The rear bay of a control cabinet holds a transformer and fans behind a removable hood. This cheek closes the bay's side. Datum: the rear lower edge of the cabinet; x forward, z up.

The cheek stands on the floor at z 3 and meets the cabinet's side panel at x 230. The hood's outside rises at x 0 to z 366, slopes to x 80 at z 417, and goes straight up to z 594. Above a recess for the outgoing air, 41 mm high, a fixed vent panel continues it at x 80 from z 635 to z 812 and then runs forward. Hood and vent panel are 720 mm wide, the cabinet 724. Vent panel, floor and a small threaded post for the hood's screws are welded to the cheek. It carries no other load. Left and right together, 400 a year, indoors.

The cheek carries almost nothing, but floor, post and vent panel hold a little less than half of its outline. Its longest edge, 809 mm at x 230, only butts against the side panel, and a hand could push it in and open the joint. So I have it welded to that panel before coating, with 20 mm stitches about every 150 mm. A flat 2 mm sheet of DC01 is then enough, and it fills the gap between the hood's width and the cabinet's.

It fills that gap wholly: 724 less two sheets is 720, so a removable hood of 720 has no play, and the powder coat alone takes about 0.3 mm. I therefore ask the hood's designer for a width of 718, which leaves 1.7 mm of play after coating; the hood's screw holes stay in line with the posts. The vent panel is welded in and stays at 720. The model shows only the cheek, which suits both.

Its edge follows the hood and the vent panel: 230 mm deep at the floor, 150 from z 418 upward, with a slope between. At the slope it stands slightly above the hood, so the hood's ends stay covered.

I leave out flanges, since the vent panel is welded straight to the sheet and the hood's threads sit in the posts. Without bends, the same blank serves left and right. It also has two 11 mm holes at z 571. It is cut by laser and powder coated with the welded cabinet.

The part in CadQuery (millimetres):

```python
"""Hood cheek. Its front edge is stitch-welded to the cabinet's side panel."""

import cadquery as cq

CAB_WALL_X = 236
FLOOR_T = 3
SKIN = 2
HOOD_H = 812
HOOD_KNEE = 366
FAN_X = 80
FAN_BAY = (417, 593)

cheek = (
    cq.Workplane("XZ")
    .polyline([
        (0, FLOOR_T),
        (CAB_WALL_X - 6, FLOOR_T),
        (CAB_WALL_X - 6, HOOD_H),
        (FAN_X, HOOD_H),
        (FAN_X, FAN_BAY[0] + 1),
        (0, HOOD_KNEE + 1),
    ])
    .close()
    .pushPoints([(160 - 76 / 2, FAN_BAY[1] - 22), (160 + 76 / 2, FAN_BAY[1] - 22)])
    .circle(11 / 2)
    .extrude(SKIN / 2, both=True)
)

result = cheek
```
